All the cooling air of a generator set, 7.5 m³/s, leaves through a roof opening 760 mm long and 1,370 mm wide, and the cover over it must let the air out, bear a fitter of 1 kN and come off for work on the radiator. Measured from the opening's middle, along and across the canopy, M6 nuts sit in the roof at 425 mm either way along, each at 0 and 590 mm either side across; eight upright bars, 3 mm thick and 170 mm apart, run lengthwise under the cover, the outermost 595 mm from the middle. An exhaust pipe of 139.7 mm rises through it 63 mm toward the discharge end and 340 mm to the breaker side, and moves 12 mm lengthwise as it heats; the set stands outdoors, and 200 covers are needed a year.

The cover is a compromise between open area and a boot. I cut it by laser from 3 mm S235, 880 × 1,420 mm, so that it laps the roof by 60 mm at the ends, where the six bolts are, and by 25 mm along the sides.

Slots 26 mm wide leave ribs of 10 mm, which run across from bar to bar. A boot 280 mm long covers about eight ribs: 125 × 158 / 8 / 15 = 165 MPa, which S235 takes. Over each bar a land of 12 mm stays solid for the stitch welds.

The slots add up to 0.66 m², so the air passes at 7.5 / 0.66 = 11 m/s. That costs some fan pressure, and I accept it for the sake of the ribs.

The exhaust's hole is 190 × 160 mm with round ends. It leaves the pipe 25 mm lengthwise, where it moves, and 10 mm across, and it fits between two bars. Seven slots are left out around it.

The model, in FreeCAD:

```python
"""Roof grille.

x runs from the canopy's discharge end, so the opening's middle lies at x = 510; y runs from the canopy's middle toward the breaker side, z up from the roof.
"""

import FreeCAD as App
import Part
from FreeCAD import Vector

CLEAR = {4: 4.5, 5: 5.5, 6: 6.6, 8: 9, 10: 11, 12: 13.5, 16: 17.5}
END_BOLTS = (-590, 0, 590)
GRILLE_X, GRILLE_OPENING, GRILLE_LAP, GRILLE_T = 510, (760, 1370), (60, 25), 3
GRILLE_SLOT = (26, 158)
GRILLE_PITCH = (36, 170)
GRILLE_ROWS = 21
GRILLE_BARS = 8
STACK_HOLE, STACK_MARGIN = (190, 160), 10  # the stack rises between two bars
BOW_W = 50
BOW_FLANGE = 20
TURBO_Y = 340
ELBOW_R = 190
GASKET_T = 3
TAIL_L = 260
OUTLET_FLANGE_X = 900
STACK_X = OUTLET_FLANGE_X - GASKET_T - TAIL_L - ELBOW_R
BOTH = (-1, 1)


def grid(pitch, count=(2, 2), centre=(0, 0)):
    return [(centre[0] + (i - (count[0] - 1) / 2) * pitch[0], centre[1] + (k - (count[1] - 1) / 2) * pitch[1])
            for i in range(count[0]) for k in range(count[1])]


def block(w, h, x, y):
    """A box through the grille's thickness, centred on (x, y)."""
    return Part.makeBox(w, h, GRILLE_T, Vector(x - w / 2, y - h / 2, 0))


def oblong(w, h, x, y):
    """A block with fully rounded ends along x."""
    r = h / 2
    left, right = x - w / 2 + r, x + w / 2 - r
    wire = Part.Wire([
        Part.LineSegment(Vector(left, y - r, 0), Vector(right, y - r, 0)).toShape(),
        Part.Arc(Vector(right, y - r, 0), Vector(right + r, y, 0), Vector(right, y + r, 0)).toShape(),
        Part.LineSegment(Vector(right, y + r, 0), Vector(left, y + r, 0)).toShape(),
        Part.Arc(Vector(left, y + r, 0), Vector(left - r, y, 0), Vector(left, y - r, 0)).toShape(),
    ])
    return Part.Face(wire).extrude(Vector(0, 0, GRILLE_T))


GRILLE_BOW_X = [GRILLE_X + s * (GRILLE_OPENING[0] / 2 + BOW_FLANGE + BOW_W / 2) for s in BOTH]
GRILLE_BOLTS = [(x, y) for x in GRILLE_BOW_X for y in END_BOLTS]

(slot_w, slot_l), outer_bar, edge = GRILLE_SLOT, GRILLE_PITCH[1] * (GRILLE_BARS - 1) / 2, GRILLE_OPENING[1] / 2
short = edge - outer_bar - (GRILLE_PITCH[1] - slot_l)
slots = [(x, y) for x, y in grid(GRILLE_PITCH, (GRILLE_ROWS, GRILLE_BARS - 1), (GRILLE_X, 0))
         if abs(x - STACK_X) > (STACK_HOLE[0] + slot_w) / 2 + STACK_MARGIN or abs(y - TURBO_Y) > slot_l]
end_slots = grid((GRILLE_PITCH[0], outer_bar + edge), (GRILLE_ROWS, 2), (GRILLE_X, 0))

plate_w, plate_l = [size + 2 * lap for size, lap in zip(GRILLE_OPENING, GRILLE_LAP)]
plate = block(plate_w, plate_l, GRILLE_X, 0)
plate = plate.makeFillet(10, [e for e in plate.Edges if e.BoundBox.ZLength > GRILLE_T / 2])

openings = [block(slot_w, slot_l, x, y) for x, y in slots]
openings += [block(slot_w, short, x, y) for x, y in end_slots]
openings.append(oblong(*STACK_HOLE, STACK_X, TURBO_Y))
openings += [Part.makeCylinder(CLEAR[6] / 2, GRILLE_T, Vector(x, y, 0)) for x, y in GRILLE_BOLTS]
grille = plate.cut(openings)

result = grille
Part.show(result)
```
